Every wheel of a driverless parcel vehicle has a disc brake, which makes 400 discs a year. On the wheel's axis, the disc is centred by a 57.8 mm pilot and held by six M6 screws on a 70 mm circle; its floating caliper has a slot 5.5 mm wide, clears a diameter of 184 mm and has its pads outside a radius of 64 mm. The hardest stop brings 208 N·m to one disc and a stop from full speed about 1 kJ of heat, and the vehicle stands outdoors in salt and rain between rounds.

Rust on a parked disc would spoil the first stops of the day, and pads would wear a soft one. Stainless 420 resists the rust and can be hardened, here to 38 HRC. The disc is flat, so it is cut by laser, hardened, and then ground to run true.

At 180 mm across it has 2 mm of room in the caliper all round, and at 3.5 mm thick it has 1 mm on each side in the slot. It weighs about 0.53 kg, so a stop warms it by 1,000 / (0.53 x 460) = 4 K. It needs no cooling vanes.

The 58 mm bore fits the pilot, and each of the six screws passes on 208 / 0.035 / 6 = 990 N. Six 24 mm windows save weight and end at a radius of 64 mm, where the pads begin. Twelve 6 mm holes lie in the pads' track.

CAD program (CadQuery, mm):

```python
"""Brake disc."""

import cadquery as cq

STUD_PCD = 100
DISC_D = 180
DISC_T = 3.5
DISC_BORE = 58
DISC_PCD = 70
DISC_SCREWS = 6

result = (
    cq.Workplane("XY")
    .circle(DISC_D / 2)
    .circle(DISC_BORE / 2)
    .polarArray(DISC_PCD / 2, 0, 360, DISC_SCREWS)
    .circle(6.4 / 2)
    .polarArray((STUD_PCD + 4) / 2, 30, 360, DISC_SCREWS)
    .circle(24 / 2)
    .polarArray((DISC_D - 24) / 2, 45, 360, 12)
    .circle(6 / 2)
    .extrude(DISC_T)
)
```
